We need a gland to press the stem packing of a water-main butterfly valve, DN350. Take the mouth of the packing box as datum, heights upward.

- Box: 54 mm bore. The packing's top lies 9.5 mm down when new, and the gland must be able to follow it by at least 8 mm.
- Stem: 36 mm, turning a quarter turn inside the gland.
- Studs: four M10 on a 70 mm circle, ending at 49 mm, with 20 mm washers. Washers and nut take 12.6 mm.
- Yoke: it is lowered over the fitted gland with a 100 mm opening. Its bottom flange reaches up to 11.5 mm, with open windows above, through which the nuts are tightened.

Packing force is estimated at 8 kN, still to be tested. Rain reaches the part; temperatures run from −10 to 80 °C. Quantity: 600 a year.

Four studs at an estimated 8 kN put 2 kN each on a flange that has to push a ring of packing down evenly. A round flange with a tubular nose does that. It is sand-cast in ductile iron with its hole, turned all over and drilled.

- **Nose:** 53 mm outside and 37.5 mm inside. After 0.25 mm of epoxy this leaves 0.25 mm to the box and 0.5 mm to the stem, so the coat can cover nose and bore as well. Waterproof grease fills the gaps.
- **Nose length:** 30 mm, of which 20.5 mm stands out at first. After 8 mm of take-up the flange is still 12.5 mm above the mouth, clear of the yoke's bottom flange.
- **Flange:** 90 mm across, which carries the 20 mm washers on their 70 mm circle and passes the yoke's 100 mm opening. It is 13 mm thick, with four 11 mm holes.

The model, in FreeCAD:

```python
"""Gland. z = 0 on the nose that presses the packing."""

import math
import FreeCAD as App
import Part
from FreeCAD import Vector

GLAND_D, GLAND_T, GLAND_NOSE, GLAND_CIRCLE = 90, 13, 30, 70
GLAND_NOSE_D, GLAND_BORE = 53, 37.5  # both leave room for their epoxy; the gaps are packed with waterproof grease
STUD_D = 10
CLEARANCE = {3: 3.4, 5: 5.5, 6: 6.6, 8: 9, 10: 11, 12: 13.5}


def outline(points):
    """A closed face in the XZ plane through (u, v) corners; a third number rounds that corner."""
    corners = [Vector(p[0], 0, p[1]) for p in points]
    edges = []
    first = last = corners[0]  # the first corner is sharp
    for i, p in enumerate(points[1:], 1):
        corner = corners[i]
        if len(p) == 3:
            radius = p[2]
            back = (corners[i - 1] - corner).normalize()
            ahead = (corners[(i + 1) % len(corners)] - corner).normalize()
            half = back.getAngle(ahead) / 2
            inward = (back + ahead).normalize()
            start = corner + back * (radius / math.tan(half))
            middle = corner + inward * (radius / math.sin(half) - radius)
            end = corner + ahead * (radius / math.tan(half))
            edges.append(Part.LineSegment(last, start).toShape())
            edges.append(Part.Arc(start, middle, end).toShape())
            last = end
        else:
            edges.append(Part.LineSegment(last, corner).toShape())
            last = corner
    edges.append(Part.LineSegment(last, first).toShape())
    return Part.Face(Part.Wire(edges))


def square(circle, z=0, x=0):
    """Four places on a bolt circle, at 45 degrees to the axes."""
    half = circle / 2 * math.sqrt(0.5)
    return [Vector(x + i * half, j * half, z) for i, j in ((1, 1), (-1, 1), (-1, -1), (1, -1))]


nose, bore, top = GLAND_NOSE_D / 2, GLAND_BORE / 2, GLAND_NOSE + GLAND_T
profile = outline([(bore, 0), (nose - 0.5, 0), (nose, 0.5), (nose, GLAND_NOSE, 2), (GLAND_D / 2, GLAND_NOSE, 2), (GLAND_D / 2, top, 1.2), (bore + 1, top), (bore, top - 1)])
gland = profile.revolve(Vector(0, 0, 0), Vector(0, 0, 1), 360)
for place in square(GLAND_CIRCLE, top):
    gland = gland.cut(Part.makeCylinder(CLEARANCE[STUD_D] / 2, top, place, Vector(0, 0, -1)))

result = gland
Part.show(result)
```
